Inside each wing panel of a drone, two carbon strips 8 mm wide and 2 mm thick carry the bending, and this piece keeps them apart and takes the shear between them: up to 170 N at the root in a 6 g pull-up, falling towards the tip. A fitting bonded round it out to x 256 takes the extra shear from the wing's joining tube. Measured from the aircraft's centre plane, the strips run from x 61 to 1,225, and their inner faces close in from 19.7 to 9.1 mm apart; a 5 mm tube on the chord line crosses the web at x 545 in the left wing, and foam is poured on both sides of it. Both wings should use the same piece, 120 a year.

This is a long, flat, tapering strip in shear, glued on both edges. Laser-cut plywood suits it: light, easy to bond, and cheap at any taper. The edges and faces stay unvarnished for the glue.

It is 3 mm thick. At the root, 170 N over 19.6 × 3 mm is 2.9 MPa, which plywood carries easily. It runs 1,164 mm from root to tip without a joint or slot, so the shear has an unbroken path, and tapers to 9 mm. Each edge leaves 0.05 mm to its strip.

A 5.2 mm hole at x 545 passes the tube. It leaves only about 1.5 mm of wood below it, but there the shear has already dropped. The right wing gets the same hole, so one piece serves both sides.

Near the tip two 5 mm holes, at x 900 and 1,050, let the foam join through the web and key it in place.

The part in CadQuery (millimetres):

```python
"""Spar web. X along the span, Y up; the foam core keys through two holes near the tip."""

import math
import cadquery as cq

PLY = 3                             # frames, spar webs and trays
WING_ROOT, WING_SEAM = (50, 368, 196), (1237, 398, 118)           # x, leading edge, chord
WING_THICK, WING_CAMBER, WING_EDGE = 0.13, 0.025, 0.85            # no more camber, so that the skins part on a plane
SKIN = 0.8
SPAR_Y, SPAR_FROM, SPAR_TO = 424, 61, 1225
CAP_W, CAP_T = 8, 2
CORE_KEYS = (900, 1050)
CORE_KEY_D = 5
PITOT_X = 545
PITOT_GUIDE_D = 5


def tapered(root, tip, s):
    """The row at s on straight lines through two rows."""
    return [a + (b - a) * (s - root[0]) / (tip[0] - root[0]) for a, b in zip(root[1:], tip[1:])]


def smooth(rows, s):
    """The row at s, on curves that pass through the rows and never overshoot them."""
    def rate(i):
        return [(b - a) / (rows[i + 1][0] - rows[i][0]) for a, b in zip(rows[i], rows[i + 1])]

    def slope(i):
        if i in (0, len(rows) - 1):
            return rate(max(i - 1, 0))
        return [2 * p * q / (p + q) if p * q > 0 else 0 for p, q in zip(rate(i - 1), rate(i))]
    k = max(0, min(sum(r[0] <= s for r in rows) - 1, len(rows) - 2))
    h = rows[k + 1][0] - rows[k][0]
    t = (s - rows[k][0]) / h
    return [(1 + 2 * t) * (1 - t) ** 2 * a + t * (1 - t) ** 2 * h * p + t * t * (3 - 2 * t) * b + t * t * (t - 1) * h * q
            for a, b, p, q in zip(rows[k], rows[k + 1], slope(k), slope(k + 1))]


Z = cq.Vector(0, 0, 1)


def foil(chord, thick, camber, edge, way, inset=0.0, reach=1.0, blunt=0.0):
    """Points of a four-digit aerofoil from its nose aft: way 1 above, -1 below."""
    def surface(u):
        x = u * u
        half = 5 * thick * (0.2969 * u - 0.126 * x - 0.3516 * x ** 2 + 0.2843 * x ** 3 - 0.1036 * x ** 4)
        arch = camber * (5 * x - 6.25 * x * x if x < 0.4 else (0.2 + 0.8 * x - x * x) / 0.36)
        return cq.Vector(x * chord, arch * chord + way * (half * chord + edge * x), 0)
    first = math.sqrt(blunt / chord)
    steps = [first + (math.sqrt(reach) - first) * i / 12 for i in range(1, 13)]
    points = [surface(u) + (surface(u + 1e-4) - surface(u - 1e-4)).normalized().cross(Z * way) * inset for u in steps]
    return [(inset + 0.7 * blunt, 0), *((p.x, p.y) for p in points)]


def wing_station(x):
    le, chord = tapered(WING_ROOT, WING_SEAM, x)
    return le, chord, WING_THICK, WING_CAMBER, WING_EDGE


def wing_height(x, y, way, inset=0.0):
    """z of the wing's upper or lower surface."""
    le, *shape = wing_station(x)
    return smooth(foil(*shape, way, inset)[1:], y - le)[1]


def cap_line(x, way):
    """z of a spar cap's outer face."""
    ends = [(s, way * min(way * wing_height(s, SPAR_Y + d, way, SKIN + 0.1) for d in (-CAP_W / 2, CAP_W / 2))) for s in (SPAR_FROM, SPAR_TO)]
    return tapered(*ends, x)[0]


def web_middle(x):
    return (cap_line(x, 1) + cap_line(x, -1)) / 2


web = (
    cq.Workplane("XY")
    .polyline([(x, cap_line(x, way) - way * (CAP_T + 0.05))
               for x, way in ((SPAR_FROM, -1), (SPAR_TO, -1), (SPAR_TO, 1), (SPAR_FROM, 1))])
    .close()
    .pushPoints([(x, web_middle(x)) for x in CORE_KEYS])
    .circle(CORE_KEY_D / 2)
    .pushPoints([(PITOT_X, 0)])
    .circle(PITOT_GUIDE_D / 2 + 0.1)
    .extrude(PLY / 2, both=True)
)

result = web
```
